Design the chassis wall between a mower's right track and its cutting deck. Positions are mm behind the middle wheel's axle / above ground.

- Outside: two 60 x 40 tubes to the track at -180/128 and 170/128, and a 40 square sill along height 168.
- Inside: a 30 square tube at -360/275 and a 40 square one at 400/168.
- Lift pivots: welded spigots, 24 across at -312/268 and 20 across at -40/268.
- Body: rests at height 303 with M6 screws at -150 and 15, 19 inboard of the wall's outer face; one more M6 enters that face at 455/236. Ahead of -327 the body's underside slopes from 301.5 down to 274.5 at -465; its rear door's inner face is at 483.5.
- A gearmotor is lowered in from above: cases 170 across at 180/325 and 144 across at 212/283.
- A socket must reach the M10 bolt at 0/115 from inside.
- The deck moves 3 mm inboard. Its top sinks to 86, and must not catch under the wall between -250 and 10.

One track may take 7 kN, 99 mm outboard. We need 300 a year.

The wall joins nearly everything in the chassis, so I make it one deep plate: 4 mm S235, laser-cut with all its holes, then bent once. Welding and powder coating follow.

A 30 mm flange turns inward at height 303. It stiffens the top edge and gives the body its seat, with holes for pressed-in M6 nuts. It stops at the gearmotor's notch, which runs from 90 to 289 and down to 205, so both cases pass with 5 mm to spare. Behind the notch the plate is plain.

The lower edge drops to 75 between -262 and 60. That is 11 mm below the deck's lowest top, so the deck can lean on the plate but not hook under it. A 32 mm wide slot, open at the bottom, lets the socket through to the axle bolt.

The spigot holes are 0.3 mm over size, so they place both lift pivots for welding. The lower edge's corners, but for its two ends and the slot's square mouth, are rounded to 10 mm.

The model, in FreeCAD:

```python
"""Right side plate."""

import FreeCAD as App
import Part
from FreeCAD import Vector
from math import hypot, sin, sqrt, tan

SKIN = 1.5  # body sheet; every bend has an inner radius of one thickness unless it is named
WHEEL_R, BAND_T, LUG_H = 84, 16, 15
AXLE_Z = WHEEL_R + BAND_T + LUG_H
MID_AXLE_Y = 0
FRAME_X, FRAME_T, FRAME_FLANGE_X, RAIL_Z = 366, 4, 336, 303
FRAME_BOTTOM, FRAME_NOTCH, SOCKET_WAY = 100, (90, 289, 205), 32
DECK_GUIDE_Z, DECK_GUIDE_YS = 75, (-262, 60)  # the side plates reach below the deck's top at the lowest cut, so it can't catch under them
PIVOT_Y, PIVOT_Z, PIVOT_SPAN = -312, 268, 272
BOSS_SPIGOT_D = 24
PAD_SPIGOT_D = 20
SHOULDER_HEEL_Z = 363
NOSE_FOOT = Vector(145, -465, 276)
CHEEK_FOOT = Vector(352, -327, RAIL_Z)
SHELL_BOLT_X = 347
SHELL_BOLT_YS = (-150, 15)
REAR_PROFILE = ((250, 520), (400, 520), (462, 474), (485, SHOULDER_HEEL_Z), (485, 215))
FOOT_SCREW = (455, 236)
CLINCH = {4: (5.4, 7.9, 2), 5: (6.4, 8.7, 2), 6: (8.7, 11, 4)}  # hole, body, height


def rounded_face(corners):
    """Face in the plane x = FRAME_X from (y, z, corner radius) triples."""
    points = [Vector(FRAME_X, y, z) for y, z, _ in corners]
    steps = []
    for i, (_, _, r) in enumerate(corners):
        p = points[i]
        if not r:
            steps.append((p, None, p))
            continue
        u = (points[i - 1] - p).normalize()
        v = (points[(i + 1) % len(points)] - p).normalize()
        half = u.getAngle(v) / 2
        start, end = p + u * (r / tan(half)), p + v * (r / tan(half))
        middle = p + (u + v).normalize() * (r / sin(half) - r)
        steps.append((start, middle, end))
    edges = []
    for (start, middle, end), (following, _, _) in zip(steps, steps[1:] + steps[:1]):
        if middle:
            edges.append(Part.Arc(start, middle, end).toShape())
        edges.append(Part.makeLine(end, following))
    return Part.Face(Part.Wire(edges))


def pierce(place, way, d, depth=8):
    """Cutter for a round hole along way."""
    return Part.makeCylinder(d / 2, 2 * depth, place - way * depth, way)


REAR_Y = REAR_PROFILE[-1][0]
LEDGE_SLOPE = (CHEEK_FOOT.z - NOSE_FOOT.z) / (CHEEK_FOOT.y - NOSE_FOOT.y)


def under_ledge(y):
    return NOSE_FOOT.z + LEDGE_SLOPE * (y - NOSE_FOOT.y) - SKIN * hypot(1, LEDGE_SLOPE)


def make_left_side_plate():
    nose, rear, (notch0, notch1, notch_z) = NOSE_FOOT.y + 4, REAR_Y - SKIN - 0.5, FRAME_NOTCH
    rail_y = CHEEK_FOOT.y + 18
    bend_r = 2 * FRAME_T  # outside
    bend_x, bend_z = FRAME_X - bend_r, RAIL_Z - bend_r
    relief_y, relief_z = rail_y - 1.5 * FRAME_T, RAIL_Z - 3 * FRAME_T

    lower = [
        (rear, 183, 0),
        (448, 183, 10),
        (425, 138, 10),
        (325, 138, 10),
        (295, FRAME_BOTTOM, 10),
        *((y, DECK_GUIDE_Z, 10) for y in DECK_GUIDE_YS[::-1]),
        (-425, 246, 10),
        (nose, 246, 0),
    ]
    upper = [(y, under_ledge(y), 0) for y in (nose, CHEEK_FOOT.y + 2)]
    web = rounded_face([
        (rail_y, bend_z, 0),
        (notch0, bend_z, 0),
        (notch0, notch_z, 20),  # the gearmotor's way
        (notch1, notch_z, 20),
        (notch1, relief_z, 0),  # the flange ends there
        (rear, relief_z, 0),
        *lower,
        *upper,
        (CHEEK_FOOT.y + 4, RAIL_Z, 0),
        (relief_y, RAIL_Z, 0),  # a relief beside a flange that ends inside the edge
        (relief_y, relief_z, 0),
        (rail_y, relief_z, 0),
    ]).extrude(Vector(-FRAME_T, 0, 0))

    def at(x, z):
        return Vector(x, rail_y, z)

    def on_bend(r):
        return at(bend_x + r / sqrt(2), bend_z + r / sqrt(2))

    inner_r = bend_r - FRAME_T
    flange_wire = Part.Wire([
        Part.Arc(at(FRAME_X, bend_z), on_bend(bend_r), at(bend_x, RAIL_Z)).toShape(),
        Part.makeLine(at(bend_x, RAIL_Z), at(FRAME_FLANGE_X, RAIL_Z)),
        Part.makeLine(at(FRAME_FLANGE_X, RAIL_Z), at(FRAME_FLANGE_X, RAIL_Z - FRAME_T)),
        Part.makeLine(at(FRAME_FLANGE_X, RAIL_Z - FRAME_T), at(bend_x, RAIL_Z - FRAME_T)),
        Part.Arc(at(bend_x, RAIL_Z - FRAME_T), on_bend(inner_r), at(FRAME_X - FRAME_T, bend_z)).toShape(),
        Part.makeLine(at(FRAME_X - FRAME_T, bend_z), at(FRAME_X, bend_z)),
    ])
    flange = Part.Face(flange_wire).extrude(Vector(0, notch0 - rail_y, 0))
    plate = web.fuse(flange).removeSplitter()

    # a socket's way to the middle axle's bolt
    r, x = SOCKET_WAY / 2, FRAME_X + 1
    a, b = Vector(x, MID_AXLE_Y - r, DECK_GUIDE_Z - 10), Vector(x, MID_AXLE_Y + r, DECK_GUIDE_Z - 10)
    c, d = Vector(x, MID_AXLE_Y + r, AXLE_Z), Vector(x, MID_AXLE_Y - r, AXLE_Z)
    socket_wire = Part.Wire([
        Part.makeLine(a, b),
        Part.makeLine(b, c),
        Part.Arc(c, Vector(x, MID_AXLE_Y, AXLE_Z + r), d).toShape(),
        Part.makeLine(d, a),
    ])
    socket_way = Part.Face(socket_wire).extrude(Vector(-FRAME_T - 2, 0, 0))

    out, up = Vector(1, 0, 0), Vector(0, 0, 1)
    cutters = [
        socket_way,
        pierce(Vector(FRAME_X, PIVOT_Y, PIVOT_Z), out, BOSS_SPIGOT_D + 0.3),
        pierce(Vector(FRAME_X, PIVOT_Y + PIVOT_SPAN, PIVOT_Z), out, PAD_SPIGOT_D + 0.3),
        *(pierce(Vector(SHELL_BOLT_X, y, RAIL_Z + SKIN), up, CLINCH[6][0]) for y in SHELL_BOLT_YS),
        pierce(Vector(FRAME_X + SKIN, *FOOT_SCREW), out, CLINCH[6][0]),
    ]
    for cutter in cutters:
        plate = plate.cut(cutter)
    return plate.removeSplitter()


left = make_left_side_plate()
right = left.mirror(Vector(0, 0, 0), Vector(1, 0, 0))

result = right
Part.show(result)
```
